- A hand-operated lock for the bit of a screwdriver: pull it rearward and the bit comes out; let go and it locks.
- Datum: the front face of a flange on the bit's socket, 17 across and 1.5 thick. Distances run forward from it.
- The socket is 14 across and ends at 14.5 mm.
- Three 2 mm balls sit in its wall at 10.2 mm. Locked, they must stay flush with the 14 mm outside; to free the bit they move out 0.52 mm.
- A snap ring of 1 mm wire, 15 across, lies at 13 mm and keeps the lock on.
- A return spring, 15.9 across, is 9 mm long when locked and 4 mm solid; it bears on the flange.
- At full stroke a fixed part stands at 19.5 mm.
- A stuck bit pulls with up to 250 N, shared by the balls.
- It turns at 950 rpm. 300 a year.

Pulling rearward has to uncover the balls, so the bore is a row of steps, turned from 42CrMo4 in two chuckings.

- A 14.1 mm land, 3.1 mm long, covers the balls when locked. It is hardened and ground, because a stuck bit presses three small balls against it.
- Ahead of it the bore opens to 15.1 mm, which gives the balls 0.55 mm. A 30 degree cone between the two pushes them back in on release, and rests on the snap ring as the forward stop.
- Behind the land, a 16.2 mm bore holds the spring.
- A step meets the flange after 3.6 mm of travel. That brings the balls under the wide bore and leaves the spring 5.4 mm, above its solid length.

The collar is 20 mm across and 17 mm long, and ends 4 mm short of the fixed part. It is nickel plated against rust from handling.

CAD program (build123d, mm):

```python
"""Bit collar.

Stations (names ending in _Z) run rearward, and the flange's front face, the brief's datum, lies at 340.5.
The solid's origin is the collar's front face, 15.5 ahead of that datum, and +z points rearward.
"""

from math import radians, tan
from build123d import *

def C(size):
    return "chamfer", size


class Turned:
    """A turned shape: (diameter, station, edge) along its outside and its bore, front to rear. Its origin is its front face."""

    def __init__(self, outside, bore=()):
        self.z, self.length = outside[0][1], outside[-1][1] - outside[0][1]
        self.outside = [(d, z - self.z, *edge) for d, z, *edge in outside]
        self.bore = [(d, z - self.z, *edge) for d, z, *edge in bore] or [(0, 0), (0, self.length)]


def point_of(d, angle=140):
    """Length of a drill's point."""
    return d / 2 / tan(radians(angle / 2))


SOCKET_D = 14
OUTPUT_FLANGE_D, OUTPUT_SHOULDER_Z = 17, 340.5
BIT_COLLAR_Z, BIT_COLLAR_L, BIT_COLLAR_D, BIT_RELEASE = 325, 17, 20, 3.6
BIT_LAND_Z = (328.4, 331.5)
BALL_RELIEF_D, BALL_CAM_ANGLE = 15.1, 30  # the cone before the collar's land pushes a fallen ball back in


def half_section(shape):
    corners = shape.outside + shape.bore[::-1]
    with BuildSketch(Plane.XZ) as section:
        Polygon(*[(d / 2, z) for d, z, *_ in corners][::-1 if shape.outside[0][0] < shape.bore[0][0] else 1], align=None)
        for d, z, *edge in corners:
            for kind, size in edge:
                (chamfer if kind == "chamfer" else fillet)(section.vertices().sort_by_distance((d / 2, z, 0))[0], size)
    return section.sketch


def drill(*groups):
    """Cuts each group of holes into the part being built."""
    for h in groups:
        wall = [(h.d, -0.5)]
        if h.mouth:
            wall = [(h.mouth, -0.5), (h.mouth, 0), (h.d, (h.mouth - h.d) / 2)]
        if h.counterbore:
            wall = [(h.counterbore[0], -0.5), h.counterbore, (h.d, h.counterbore[1])]
        wall.append((h.d, h.depth + 0.5 * h.through))
        if h.drill_depth > h.depth:
            wall += [(h.drill_d, h.depth), (h.drill_d, h.drill_depth)]
        tip = wall[-1][1] + (0 if h.through or h.kind == "flat" else point_of(h.drill_d, h.point))
        with BuildPart(mode=Mode.PRIVATE) as cutter:
            with BuildSketch(Plane.XZ):
                Polygon((0, -0.5), *[(d / 2, z) for d, z in wall], (0, tip), align=None)
            revolve(axis=Axis.Z)
        with Locations(*[Plane(p, z_dir=way).location for p, way in h.at]):
            add(cutter.part, mode=Mode.SUBTRACT)


def turned_part(shape, *holes):
    with BuildPart() as part:
        revolve(half_section(shape), Axis.Z)
        drill(*holes)
    return part.part


BIT_LAND_D = SOCKET_D + 0.1
BALL_CAM_Z = BIT_LAND_Z[0] - (BALL_RELIEF_D - BIT_LAND_D) / 2 / tan(radians(BALL_CAM_ANGLE))
BIT_COLLAR_END_Z = BIT_COLLAR_Z + BIT_COLLAR_L
BIT_COLLAR = Turned(
    [(BIT_COLLAR_D, BIT_COLLAR_Z, C(1.5)), (BIT_COLLAR_D, BIT_COLLAR_END_Z, C(0.8))],
    [(BALL_RELIEF_D, BIT_COLLAR_Z), (BALL_RELIEF_D, BALL_CAM_Z), (BIT_LAND_D, BIT_LAND_Z[0]), (BIT_LAND_D, BIT_LAND_Z[1]), (16.2, BIT_LAND_Z[1]), (16.2, OUTPUT_SHOULDER_Z - BIT_RELEASE),
     (OUTPUT_FLANGE_D + 0.4, OUTPUT_SHOULDER_Z - BIT_RELEASE), (OUTPUT_FLANGE_D + 0.4, BIT_COLLAR_END_Z, C(0.2))])

result = turned_part(BIT_COLLAR)
```
